- What it does: encloses the loudspeaker of a small voice assistant and leads its sound to slots in the front.
- Datum: the speaker's axis; depths run back from the product's face, in mm.
- Speaker: 36 square, 17 deep in all (15 behind the back of its flange, then the 0.8 flange and a 1.2 card ring in front), cone opening about 30, four 2 × 5 screws on a 30 square. It sits on a foam ring, Ø36 outside and Ø30 inside, 2 thick and squeezed to 1.4.
- Front outlet: foam gasket with a 23 × 7 opening, centred 5.6 above the axis; its squeezed back is at depth 3.3.
- Lid: 57.2 × 42.2, corners R7, closing the back at depth 33. The lid hangs on rubber mounts and carries the whole box.
- Two 0.8 wires leave through the top wall at x 13.4.
- Microphones share the housing, so the box must be airtight behind the cone.
- Indoor use; 20,000 a year.

Sound from the back of the cone must stay in, and sound from the front must reach slots that sit above the speaker's axis. I mould a box with 1.6 mm walls in ABS, which welds well to a lid of the same plastic. It holds about 40 cm³ before the speaker goes in.

A spout with a 23.2 × 7.2 mm opening runs forward from the baffle and presses on the gasket. Inside, the baffle rises as a dish, from 25.4 to 13 mm across and 3.6 mm high. It follows the cone and leaves little air in front of it.

The screw holes start at depth 16.1 and go 4.7 mm deep, which would break through the baffle's front at 11.5. Small bosses, 1.4 mm long, stand there and keep them blind. A 2.4 × 1.4 mm notch in the rim lets the wires out and is filled with sealant. The mould parts at the weld rim.

The model, in FreeCAD:

```python
"""Speaker chamber. The speaker's sealed box, with a spout to the slots

The speaker's axis lies at x = 0, z = 25.4, with z up; y is the depth behind the product's face.
"""

import math
import FreeCAD as App
import Part
from FreeCAD import Vector

THIN = 1.6
DRAFT, FINE_DRAFT = 1, 0.6
INSIDE_R = THIN / 2
PLAY = 0.1
BOSS_D, PILOT_D, PILOT_DEEP, CLEAR_D = 4.4, 1.6, 4.6, 2.2  # for 2 mm thread-forming screws
SQUEEZE = 0.32  # of a foam gasket
SLOT_Z = 31
GRILLE_WALL = 1
WIRE_X = 13.4
CHAMBER = (57.2, 42.2, 7)
CHAMBER_Z = 25.4
BAFFLE_Y = 11.5
LID_Y = 33
SPOUT, SPOUT_WALL, MESH_T, GRILLE_GASKET_T = (23, 7, 3.4), 2.5, 0.3, 3  # the mesh, of 120 rayl, damps the spout
DISH_D, DISH_TOP_D, DISH_H = 25.4, 13, 3.6  # the baffle follows the cone, and leaves little air before it
SPEAKER_W = 36
SPEAKER_PITCH = 30
FRAME_T = 0.8
CARD_T = 1.2
SEAT_H, SPEAKER_GASKET_T, WIRE_NOTCH = 0.4, 2, (2.4, 1.4)
FRONT = Vector(0, -1, 0)
BACK = Vector(0, 1, 0)
SIDES = (-1, 1)


def slope(angle):
    return math.tan(math.radians(angle))


def grown(outline, by):
    """A rounded rectangle's width, height and radius, offset outward."""
    w, h, r = outline
    return w + 2 * by, h + 2 * by, max(r + by, 0.5)


def corners(w, h):
    return [(sx * w / 2, sy * h / 2) for sx in SIDES for sy in SIDES]


SPOUT_Y = GRILLE_WALL + MESH_T + GRILLE_GASKET_T * (1 - SQUEEZE)
SEAT_Y = BAFFLE_Y + THIN + SEAT_H
SPEAKER_Y = SEAT_Y + SPEAKER_GASKET_T * (1 - SQUEEZE) + CARD_T + FRAME_T
SPEAKER_POSTS = corners(SPEAKER_PITCH, SPEAKER_PITCH)


def rounded(y, z, outline):
    """A rounded rectangle's wire at depth y, centred at height z."""
    w, h, r = outline
    a, b = w / 2, h / 2
    d = r * (1 - math.sqrt(0.5))

    def at(px, pz):
        return Vector(px, y, z + pz)

    return Part.Wire([
        Part.makeLine(at(r - a, -b), at(a - r, -b)),
        Part.Arc(at(a - r, -b), at(a - d, d - b), at(a, r - b)).toShape(),
        Part.makeLine(at(a, r - b), at(a, b - r)),
        Part.Arc(at(a, b - r), at(a - d, b - d), at(a - r, b)).toShape(),
        Part.makeLine(at(a - r, b), at(r - a, b)),
        Part.Arc(at(r - a, b), at(d - a, b - d), at(-a, b - r)).toShape(),
        Part.makeLine(at(-a, b - r), at(-a, r - b)),
        Part.Arc(at(-a, r - b), at(d - a, d - b), at(r - a, -b)).toShape(),
    ])


def drafted(start, end, z, outline, taper):
    """A rounded block from depth start to depth end, which narrows by the taper."""
    far = grown(outline, -abs(end - start) * slope(taper))
    return Part.makeLoft([rounded(start, z, outline), rounded(end, z, far)], True, True)


def dish(y, wall=0):
    """The dish's cone from depth y, turned so that its seam falls within the spout."""
    cone = Part.makeCone(DISH_D / 2 - wall, DISH_TOP_D / 2 - wall, DISH_H, Vector(0, y, CHAMBER_Z), BACK)
    return cone.rotated(Vector(0, y, CHAMBER_Z), BACK, -35)


def bosses(tips, way, height, d=BOSS_D):
    """Drafted round bosses that point along way."""
    return [Part.makeCone(d / 2 + height * slope(FINE_DRAFT), d / 2, height, tip - way * height, way) for tip in tips]


def pilots(mouths, way, deep=PILOT_DEEP):
    """Cored holes for thread-forming screws, drafted, with a lead-in."""
    taper = deep / 2 * slope(FINE_DRAFT)
    holes = []
    for mouth in mouths:
        holes.append(Part.makeCone(PILOT_D / 2 - taper, PILOT_D / 2 + taper, deep, mouth - way * deep, way))
        holes.append(Part.makeCone(PILOT_D / 2, CLEAR_D / 2, 0.3, mouth - way * 0.3, way))
    return holes


deep, inside = LID_Y - BAFFLE_Y, BAFFLE_Y + THIN
posts = [Vector(x, SPEAKER_Y - FRAME_T, CHAMBER_Z + z) for x, z in SPEAKER_POSTS]

chamber = drafted(LID_Y, BAFFLE_Y, CHAMBER_Z, CHAMBER, DRAFT)
chamber = chamber.makeFillet(INSIDE_R + THIN, [e for e in chamber.Edges if e.BoundBox.YMax < BAFFLE_Y + 0.01])
chamber = chamber.cut(drafted(LID_Y, inside, CHAMBER_Z, grown(CHAMBER, -THIN), DRAFT))
floor_edges = [e for e in chamber.Edges if e.BoundBox.YMin > inside - 0.01 and e.BoundBox.YMax < inside + 0.01]
chamber = chamber.makeFillet(INSIDE_R, floor_edges)

# the speaker's seat, and the dish that follows its cone
seat = Part.makeCylinder(SPEAKER_W / 2, SEAT_H, Vector(0, inside, CHAMBER_Z), BACK)
chamber = chamber.fuse(seat).fuse(dish(SEAT_Y)).removeSplitter()

# the dish is hollow below the spout
below = Part.makeBox(SPEAKER_W, LID_Y, SPEAKER_W, Vector(-SPEAKER_W / 2, 0, SLOT_Z - SPOUT[1] / 2 - SPEAKER_W))
chamber = chamber.cut(dish(BAFFLE_Y, 1).common(below))

# the spout, which ends in the baffle and the dish
spout_outline = grown(SPOUT, SPOUT_WALL)
spout_end = BAFFLE_Y + THIN / 2
spout = Part.makeCylinder(SPEAKER_W / 2, deep, Vector(0, spout_end, CHAMBER_Z), FRONT).fuse(dish(spout_end, 1))
spout = spout.common(drafted(SPOUT_Y, SPOUT_Y + SPEAKER_Y, SLOT_Z, spout_outline, -FINE_DRAFT))
chamber = chamber.fuse(spout).removeSplitter()

# the spout's root, on the baffle and in the hollow of the dish
root = App.BoundBox(
    -spout_outline[0] / 2 - 0.5, BAFFLE_Y - 0.1, SLOT_Z - spout_outline[1] / 2 - 0.5,
    spout_outline[0] / 2 + 0.5, BAFFLE_Y + DISH_H + 0.3, SLOT_Z + spout_outline[1] / 2 + 0.5,
)
chamber = chamber.makeFillet(INSIDE_R, [e for e in chamber.Edges if root.isInside(e.BoundBox)])
chamber = chamber.cut(drafted(SPOUT_Y, SPOUT_Y + SPEAKER_Y, SLOT_Z, grown(SPOUT, PLAY), FINE_DRAFT))

studs = bosses(posts, BACK, posts[0].y - inside)
studs += bosses([Vector(p.x, BAFFLE_Y - 1.4, p.z) for p in posts], FRONT, 1.4, BOSS_D - 0.6)  # keep the pilots blind
for stud in studs:
    chamber = chamber.fuse(stud)
chamber = chamber.removeSplitter()
for hole in pilots(posts, BACK, PILOT_DEEP + 0.1):
    chamber = chamber.cut(hole)

# way out for the wires
notch_corner = Vector(WIRE_X - WIRE_NOTCH[0] / 2, LID_Y - WIRE_NOTCH[1], CHAMBER_Z + CHAMBER[1] / 2 - 2 * THIN)
chamber = chamber.cut(Part.makeBox(WIRE_NOTCH[0], WIRE_NOTCH[1], 4 * THIN, notch_corner))

result = chamber
Part.show(result)
```
